- Every empty tool station of a lathe turret needs a plug that keeps chips and flood coolant out of its bore. There are 16 stations and 200 turrets a year: 3,200 plugs.
- Datum: the station's axis and its seating flat, which lies 190 mm from the turret's axis.
- Bore: 30 H6, 55 long, with a 0.8 chamfer at its mouth. Its inner end is open; a standing ring begins 57 below the flat.
- Clamping is that of a VDI 30 holder. A hardened wedge with teeth at 4 mm pitch presses on the shank from one side, centred 29.5 below the flat, and draws it inward. The shank's toothed flat lies 27 from its far side.
- A coolant pin, 14 across, stands 3 above the flat, 25 from the axis, square to the wedge's push. Seen from outside with this pin at the top, the wedge is on the left.
- Two 8 mm pins stand on the same line, 46.5 and 47.5 from the axis.
- The turret may swing 460 across, plugs included.

A plug has to clamp like a tool holder, so it gets the same shank: 29.97 mm across, 55 long, with seven tooth grooves 1.5 deep at 4 pitch. They are centred 29.5 below the head, where the wedge bears. C45 is turned, then milled. It can be induction hardened, which the teeth need because a hard wedge slides across them under load.

The first 8 mm below the head stay round, since an O-ring cannot seal on the toothed flat. Its groove starts 1.5 down, beyond the bore's 0.8 chamfer, and squeezes a 1.5 cord by 0.25.

The head is 64 across, trimmed to 55 in one direction, and clears the two pins by more than 10. At 15 high it swings 414, well inside 460.

A slot 14.5 wide and 3.2 deep passes over the coolant pin, so the head still lands on the flat. It is open at the head's edge and stops short of the bore.

The model, in build123d:

```python
"""Station plug."""

from build123d import *

FIT = 0.03
GROOVE_DEEP = 3
GROOVE_WIDE = 4.8
THIN_GROOVE = (1.25, 2)
SHANK_D, SHANK_L, SHANK_FLAT, SHANK_ROUND = 30, 55, 27, 8
RACK_PITCH, RACK_DEEP, RACK_ROOT, RACK_GROOVES = 4, 1.5, 0.2, 7
PLUG_D, PLUG_W, PLUG_H, PLUG_OFF, PLUG_EDGE = 64, 55, 15, 2, 0.8
CLAMP_DEPTH = 29.5
PULL_IN = 0.3
SHANK_SEAL_Z = -2.5
FEED_Y = 25
FEED_D = 14
FEED_H = 3
FEED_SLOT = (FEED_D + 0.5, FEED_H + 0.2)  # in the plug's head, over the coolant pin: width, depth
RACK_X = SHANK_D / 2 - SHANK_FLAT
SHANK_GROOVES, WEDGE_GROOVES = [[RACK_PITCH * (k - (count - 1) / 2) - depth for k in range(count)] for count, depth in ((RACK_GROOVES, CLAMP_DEPTH), (4, CLAMP_DEPTH + PULL_IN))]


def turned(*rows, mode=Mode.ADD):
    """Revolves a closed half section of (diameter, z) about z; a third number chamfers that corner, or rounds it if negative."""
    at, edges, points = [Vector(row[0] / 2, row[1]) for row in rows], [sum(row[2:]) for row in rows], []
    for k, edge in enumerate(edges):
        points += [at[k] + (at[n % len(at)] - at[k]).normalized() * edge for n in (k - 1, k + 1)] if edge > 0 else [at[k]]
    with BuildSketch(Plane.XZ) as half:
        Polygon(*points, align=None)
        for corner, edge in zip(at, edges):
            if edge < 0:
                fillet(half.vertices().sort_by_distance(corner)[0], -edge)
    return revolve(half.sketch, Axis.Z, mode=mode)


def seal_groove(d, z, way, deep=GROOVE_DEEP, wide=GROOVE_WIDE, radius=0):
    """An O-ring's groove in a bore (way 1) or on a shaft (-1)."""
    floor, mouth = d + 2 * way * deep, d - way
    turned((mouth, z - wide / 2), (floor, z - wide / 2, -radius), (floor, z + wide / 2, -radius), (mouth, z + wide / 2), mode=Mode.SUBTRACT)


def drawn(sketch, length, draft=0, mode=Mode.ADD):
    """Extrudes a sketch along y."""
    return extrude([face if face.normal_at().Y * length > 0 else -face for face in sketch.faces()], abs(length), taper=draft, mode=mode)


def block(outline, y0, y1, radius=0, mode=Mode.ADD, draft=0):
    """An outline of (x, z), drawn along y; with draft it narrows on the way."""
    with BuildSketch(Plane.XZ.offset(-y0)) as section:
        Polygon(*outline, align=None)
        if radius:
            fillet(section.vertices(), radius)
    return drawn(section.sketch, y1 - y0, draft, mode)


def rack(crest, way, grooves, end, root=RACK_ROOT):
    """Cuts the toothed flat of VDI 30 along z, up to end; way is the side of x on which the metal lies."""
    flanks = ((-RACK_DEEP - root / 2, 0), (-root / 2, RACK_DEEP), (root / 2, RACK_DEEP), (RACK_DEEP + root / 2, 0))
    teeth, back = [(crest + way * deep, z + along) for z in grooves for along, deep in flanks], crest - way * SHANK_D
    block([(crest, -SHANK_L - 1), *teeth, (crest, end), (back, end), (back, -SHANK_L - 1)], -SHANK_D, SHANK_D, mode=Mode.SUBTRACT)


with BuildPart() as plug:
    with BuildSketch():
        Circle(PLUG_D / 2)
        with Locations((PLUG_OFF, 0)):
            Rectangle(PLUG_W, PLUG_D + 2, mode=Mode.INTERSECT)
    extrude(amount=PLUG_H)
    chamfer(plug.edges().group_by(Axis.Z)[-1], PLUG_EDGE)
    turned((0, 0), (SHANK_D - FIT, 0), (SHANK_D - FIT, -SHANK_L, 2), (0, -SHANK_L))  # VDI 30 shank
    seal_groove(SHANK_D, SHANK_SEAL_Z, -1, *THIN_GROOVE)
    rack(RACK_X, 1, SHANK_GROOVES, -SHANK_ROUND)
    with BuildSketch():
        with Locations((0, FEED_Y + FEED_D / 2)):
            SlotCenterToCenter(FEED_D, FEED_SLOT[0], rotation=90)
    extrude(amount=FEED_SLOT[1], mode=Mode.SUBTRACT)

result = plug.part
```
